- A 22 kg battery slides into a robot's chassis from the rear. This part holds it there, and must come off quickly when the battery is swapped.
- Datum: robot's centre on the floor; x across, y rearward, mm.
- Battery: rear face at y = 122. A rubber pad 96 × 16 and 4 thick, centred 66 above the floor, goes between it and this part.
- Chassis: a flat tongue 100 wide, top at 44.8, ending at y = 160, with M5 threads at (±30, 148).
- Load: 216 N rearward on the pad, from a knock of 1 g.
- Free height behind the battery: up to 100 above the floor, below the terminals.
- Dry, indoors. 100 a year.

A push at 66 mm height has to reach two screws in a floor at 44.8 mm, and an angle does that with one bend. I cut it from 3 mm mild steel, fold it and zinc-plate it.

The upright leg's front face stands at y = 126, so the 4 mm pad just fills the space to the battery. It rises to 78 mm, which backs the whole pad. Both legs are 100 mm wide, like the tongue.

The 216 N act about 18 mm above the foot, which is 3.9 N m on a section of 100 × 3 mm, or roughly 25 MPa. So the leg needs no gusset, and the screws stay open to a key from above. There are only two of them, in 5.5 mm holes. The free corners are rounded to 4 mm, because hands and cables pass here at every battery change.

CAD program (build123d, mm):

```python
"""Battery keeper. Screwed down behind the battery once it is home."""

import math
from build123d import *

LUG_T = 3.04
CHASSIS_T = 4.76
CLEAR = {2: 2.4, 3: 3.4, 4: 4.5, 5: 5.5, 6: 6.6, 8: 9, 10: 11}
SIDES = (1, -1)  # left, right
TUB_Z = 40
TUB_IN = 126
TUB_TOP = TUB_Z + CHASSIS_T
TONGUE = (50, 160)
KEEPER_TOP, KEEPER_SCREWS = 78, [(s * 30, 148) for s in SIDES]
DOWN = (Align.CENTER, Align.CENTER, Align.MAX)


def folded(plane, corners, t):
    """Section of bent sheet: the corners lie on one face, the metal is on their left, the inside radius is t."""
    points = [Vector(*c) for c in corners]
    ways = [(b - a).normalized() for a, b in zip(points, points[1:])]
    lefts = [Vector(-w.Y, w.X) for w in ways]
    with BuildSketch(plane) as section:
        with BuildLine():
            for off in (0, t):
                start = points[0] + lefts[0] * off
                for corner, a, b, m, n in zip(points[1:], ways, ways[1:], lefts, lefts[1:]):
                    hand = math.copysign(1, a.cross(b).Z)
                    back = (2 * t if hand > 0 else t) * math.tan(math.radians(a.get_angle(b)) / 2)
                    enter, leave = corner - a * back + m * off, corner + b * back + n * off
                    Line(start, enter)
                    TangentArc(enter, leave, tangent=a)
                    start = leave
                Line(start, points[-1] + lefts[-1] * off)
            Line(points[0], points[0] + lefts[0] * t)
            Line(points[-1], points[-1] + lefts[-1] * t)
        make_face()
    return section.sketch


def holes(places, d, depth=None):
    """Drills down from each place: right through, or so deep."""
    with Locations(*places):
        if depth is None:
            Hole(d / 2)
        else:
            Cylinder(d / 2, depth, align=DOWN, mode=Mode.SUBTRACT)


with BuildPart() as keeper:
    extrude(folded(Plane.YZ, [(TUB_IN, KEEPER_TOP), (TUB_IN, TUB_TOP), (TONGUE[1] - 2, TUB_TOP)], LUG_T), TONGUE[0], both=True)
    fillet([e for e in keeper.edges() if abs(e.length - LUG_T) < 0.01 and (e.center().Z > KEEPER_TOP - 1 or e.center().Y > TONGUE[1] - 3)], 4)
    holes(KEEPER_SCREWS, CLEAR[5])

result = keeper.part
```
